This is the top surface round the glass of a UV table, where wet gels are slid about by gloved hands. It is wiped with water and 70% ethanol many times a day, and nothing may stand up to catch a gel or a cloth.

Take the glass's upper face and centre as datum, x right and y forward. The glass is 276 x 226 mm with 5 mm corners, and lies level with the frame inside a 1.5 mm silicone joint. Below it a steel retainer hangs from the frame at eight points: x ±146 at y 0, and x 0 and ±110 at y ±121.

The frame fits over a box of 320 x 280 mm whose top edge is 2 mm down. The box has M4 threads in its left and right walls, 10 mm down at y ±50. Spills must run down outside the box, and the frame must be earthed through it.

A hand presses with 20 N; the glass weighs 7 N. Quantity: 300 a year.

A surface that is wet and wiped all day shouldn't depend on paint, so the frame is 1 mm stainless 304, laser-cut, folded, welded at the corners and passivated. Bare metal also lets the four side screws carry the earth connection.

The opening is 279 x 229 mm with 6.5 mm corners, which keeps the silicone joint 1.5 mm wide all the way round. The eight points for the retainer lie 6.5 mm outside its edge, on flat metal where threaded bushes can be welded underneath, so no screw shows on top.

Outside, the frame measures 322.8 x 282.8 mm, which gives 0.4 mm of play a side over the box. Its skirt is 16 mm deep and overlaps the walls by 14 mm, so a spill drips off outside them all the way round. The skirt also stiffens the thin top.

Folding alone doesn't make the corners tight. Where two bends meet, it leaves a notch of 2 x 2 mm open in the top, which reaches over the box's corner, lets spills in behind the skirt and can catch a cloth. So all four corners are welded shut, from the top down the full 16 mm of the skirt, and ground flush to the bends' outside radius of 2 mm before passivation. Inside, the weld is dressed to a radius of 1 mm, which clears even a sharp corner of the box by 0.15 mm.

The screws sit in the skirt's sides, away from the gel. With the hand in the middle, it and the glass put 27 N / 4 = about 7 N on each.

The model, in FreeCAD:

```python
"""Window frame, drawn upside down: z = 0 is its top face, level with the glass, and z runs down the skirt."""

import FreeCAD as App
import Part
from FreeCAD import Vector

THIN = 1
FIT = 0.4
CLEAR_M4 = 4.5
TABLE_W, TABLE_D = 320, 280
WINDOW = (260, 210)
GLASS_LAP = 8
FRAME_SKIRT = 16
PANE, PANE_CORNER = (WINDOW[0] + 2 * GLASS_LAP, WINDOW[1] + 2 * GLASS_LAP), 5
SEAL_JOINT = 1.5
RIGHT = Vector(1, 0, 0)
BOTH = (1, -1)

FRAME_SEATS = [Vector(s * (TABLE_W / 2 + FIT + THIN), k * 50, 10) for s in BOTH for k in BOTH]


def holes(places, d, reach=6):
    """Round holes along x through the places."""
    return [Part.makeCylinder(d / 2, 2 * reach, place - RIGHT * reach, RIGHT) for place in places]


def rounded_block(w, d, start, end, r):
    """A block from z = start to z = end, with every edge rounded but those at its end."""
    block = Part.makeBox(w, d, end - start, Vector(-w / 2, -d / 2, start))
    return block.makeFillet(r, [e for e in block.Edges if e.BoundBox.ZMin < end - r])


def pan(w, d, t, height):
    """A sheet with four flanges folded up, its corners welded shut and ground to the bends' outside radius of 2t."""
    return rounded_block(w, d, 0, height, 2 * t).cut(rounded_block(w - 2 * t, d - 2 * t, t, height, t))


def round_pane(beyond):
    """The outline that stands so far outside the glass."""
    return PANE[0] + 2 * beyond, PANE[1] + 2 * beyond, PANE_CORNER + beyond


frame = pan(TABLE_W + 2 * (THIN + FIT), TABLE_D + 2 * (THIN + FIT), THIN, FRAME_SKIRT)

width, depth, corner = round_pane(SEAL_JOINT)
opening = Part.makeBox(width, depth, THIN, Vector(-width / 2, -depth / 2, 0))
opening = opening.makeFillet(corner, [e for e in opening.Edges if e.BoundBox.ZLength > THIN / 2])

frame = frame.cut([opening] + holes(FRAME_SEATS, CLEAR_M4))

result = frame
Part.show(result)
```
